A drone's flight board has to stay on a thin nylon flange through hard landings, yet come off again for reuse in the next body. Two of these parts hold it, one at each end.

- Flange ends: flat strips 5 mm wide and 28 mm long, centred 19.5 mm either side of the board's middle. Spikes 1.8 mm across stand 12.95 mm either side of the strip's centre.
- Board: 66 x 22 mm, flat underside over the strips.
- Height: the ceiling is 4 mm above the flange, and board and parts take 2.8 mm of it.
- Load: 4.4 g of board at 50 g, about 2.2 N in any direction.
- Indoors and dry outdoor use.
- 40 a year.

Screws would need bosses on a thin flange, and liquid glue would make the board hard to recover. Double-sided foam tape does the job and yields to small unevenness in the nylon.

Each piece is 5 x 20 mm, the full width of the strip. It stays within the board's 22 mm and clears the spikes by 2 mm. Two pieces give about 200 mm², so 2.2 N is only 0.011 MPa. At 0.5 mm thick it leaves 0.7 mm between the tallest part and the ceiling. It is laser-cut on its liners, with R1 corners.

The model, in CadQuery:

```python
"""Board tape."""

import cadquery as cq

TAPE_L = 5
TAPE_W = 20
TAPE_T = 0.5
TAPE_R = 1
length = TAPE_L
width = TAPE_W
radius = TAPE_R
thickness = TAPE_T

result = (
    cq.Workplane("XY")
    .rect(length, width)
    .extrude(thickness)
    .edges("|Z")
    .fillet(radius)
)
```
